The camera ball of a reconnaissance aircraft must stay dry inside. On each side a domed cover is screwed to a flat metal arm, and the joint between them has to keep out rain and dust.

- Arm: flat face with a round edge of 78 mm radius.
- Cover: a circular wall, 75 to 78 mm in radius, concentric with the arm. Its end stops 2.7 mm from the arm's face.
- Inside the wall, the cover's two screw bosses stand on the arm and set that gap. They are 16 mm in diameter, with their centres 66.2 mm from the wall's centre.
- The cover is a printed plastic part, so the gap varies by a few tenths.
- The two don't move against each other in use.
- The cover comes off for service, and the seal should stay on the arm.
- Only two small screws hold the cover, so the seal may not push hard.
- -20 to +45 °C, driving rain at 200 km/h.
- 24 a year.

With two small screws and a gap that varies, the seal has to be soft and thick for its gap. I use closed-cell foam 4 mm thick. At 2.7 mm it is squeezed by about a third, so a few tenths of scatter still leave it tight. A solid rubber ring would need far more force for the same travel.

The ring is 156 mm outside and 150 mm inside, just as wide as the wall's 3 mm land. Its outer edge is flush with arm and wall.

An extra millimetre of foam inside the wall would get under the screw bosses: they reach 74.2 mm from the centre, and the foam would begin at 74 mm. Each boss would trap a 0.2 mm sliver of foam and not sit cleanly on the arm. At 150 mm inside, the ring clears the bosses by 0.8 mm. With the cover 0.25 mm off centre, the wall still has over 2.7 mm of its land on foam.

Closed cells matter because open foam would soak and wick water inward. It is bonded to the arm on one face, and the cover lifts off the other. The ring is laser-cut flat from sheet, without a joint where water could start.

The model, in CadQuery:

```python
"""Cheek gasket."""

import cadquery as cq


def tube(outside, wall, length):
    """A round tube along z, from the origin."""
    return (
        cq.Workplane("XY")
        .circle(outside / 2)
        .circle(outside / 2 - wall)
        .extrude(length)
    )


CHEEK_GASKET = 4
CHEEK_WALL = (75, 78)


def make_cheek_gasket():
    """As wide as the cover's wall, and so clear of its screw bosses."""
    return tube(2 * CHEEK_WALL[1], CHEEK_WALL[1] - CHEEK_WALL[0], CHEEK_GASKET)


result = make_cheek_gasket()
```
